Each side frame of a plate shear is 60 mm of weldable steel (yield 215 MPa), 720 mm deep behind its throat, and up to 730 kN at the cutting line, with 170 kN more from the plate's hold-downs 85 mm in front of it, tries to open it; this part stiffens the frame's inner face round the throat. With y rearward from the cutting line and z up from the floor, the throat must stay open to y = 80 between z = 630 and 870, with corner radii of 110 below and 80 above; a cross plate's rear face stands at y = 0 up to z = 630, a chute falls rearward from z = 480 at y = 0, a cross bar ends at y = -35 above z = 1000, and the moving beam passes 110 mm inside the frame. A sighting wire is anchored to it at y = -10, z = 885, and 120 are needed a year, for left and right frames.

The frame alone sees about 100 MPa behind the throat: 730 kN with a 440 mm lever and 170 kN with 525 mm on 60 × 720, plus direct pull. The throat's corners multiply that about threefold, which passes yield. I add 60 mm S235 plate, which welds readily to the frame.

Behind the throat it is a band 140 mm wide, to y = 220. That lowers the nominal stress to about 64 MPa; I estimate 200 at the corner, which is close to the yield of 215 and still to be tested. Above and below, the outline tapers away to z = 1020 and 460, so that the stiffness doesn't end abruptly. Below the throat its front edge lies at y = 0, where it can be welded to the cross plate.

The outline is milled first. The throat is milled after welding, together with the frame's, so that both edges run flush. That bares the seam between the two plates, which is then grooved, welded and ground flush along the throat. M6 threads for the wire's anchor are cut in both faces, so one piece serves left and right.

CAD program (FreeCAD, mm):

```python
"""Throat doubler. Has the housing's throat, and is welded all round. The shadow wire's screw stands in it."""

import math

import FreeCAD as App
import Part
from FreeCAD import Vector

SIDES = (-1, 1)  # left, right
WORK_Z = 780  # top of the lower blade
HOUSING_FRONT = -215
THROAT, THROAT_Z, THROAT_R = 80, 870, (110, 80)  # lower and upper radius
DOUBLER_T, DOUBLER = 60, [(-25, 1020), (70, 1020), (220, 860), (220, 560), (120, 460), (0, 500)]
TABLE_T = 60
TABLE_Z = 690
WIRE_AT = (-10, 885)  # shadow wire, in line with the lamps and the cutting edge
M6 = (6, 1)  # major diameter and pitch


def at_left(y, z):
    """A point on the doubler's left face."""
    return Vector(-DOUBLER_T / 2, y, z)


def slab(wire):
    """Extrudes a profile on the left face through the doubler's thickness."""
    return Part.Face(wire).extrude(Vector(DOUBLER_T, 0, 0))


def tapped(point, way, size, depth):
    """Blind thread, drilled three pitches deeper."""
    diameter, pitch = size
    drill = Part.makeCylinder((diameter - pitch) / 2, depth + 3 * pitch, point, way)
    thread = Part.makeCylinder(diameter / 2, depth, point, way)
    return drill.fuse(thread)


UNDER_TABLE = TABLE_Z - TABLE_T

points = [at_left(y, z) for y, z in [*DOUBLER, (0, WORK_Z), (DOUBLER[0][0], WORK_Z)]]
doubler = slab(Part.makePolygon(points + points[:1]))

# throat, with its two rear corners rounded
lower, upper = THROAT_R
c45 = math.cos(math.radians(45))
front_top = at_left(HOUSING_FRONT, THROAT_Z)
upper_start = at_left(THROAT - upper, THROAT_Z)
upper_mid = at_left(THROAT - upper + upper * c45, THROAT_Z - upper + upper * c45)
upper_end = at_left(THROAT, THROAT_Z - upper)
lower_start = at_left(THROAT, UNDER_TABLE + lower)
lower_mid = at_left(THROAT - lower + lower * c45, UNDER_TABLE + lower - lower * c45)
lower_end = at_left(THROAT - lower, UNDER_TABLE)
front_bottom = at_left(HOUSING_FRONT, UNDER_TABLE)
throat = Part.Wire([
    Part.LineSegment(front_top, upper_start).toShape(),
    Part.Arc(upper_start, upper_mid, upper_end).toShape(),
    Part.LineSegment(upper_end, lower_start).toShape(),
    Part.Arc(lower_start, lower_mid, lower_end).toShape(),
    Part.LineSegment(lower_end, front_bottom).toShape(),
    Part.LineSegment(front_bottom, front_top).toShape(),
])
doubler = doubler.cut(slab(throat))

for side in SIDES:
    doubler = doubler.cut(tapped(Vector(side * DOUBLER_T / 2, *WIRE_AT), Vector(-side, 0, 0), M6, 12))

result = doubler.removeSplitter()
Part.show(result)
```
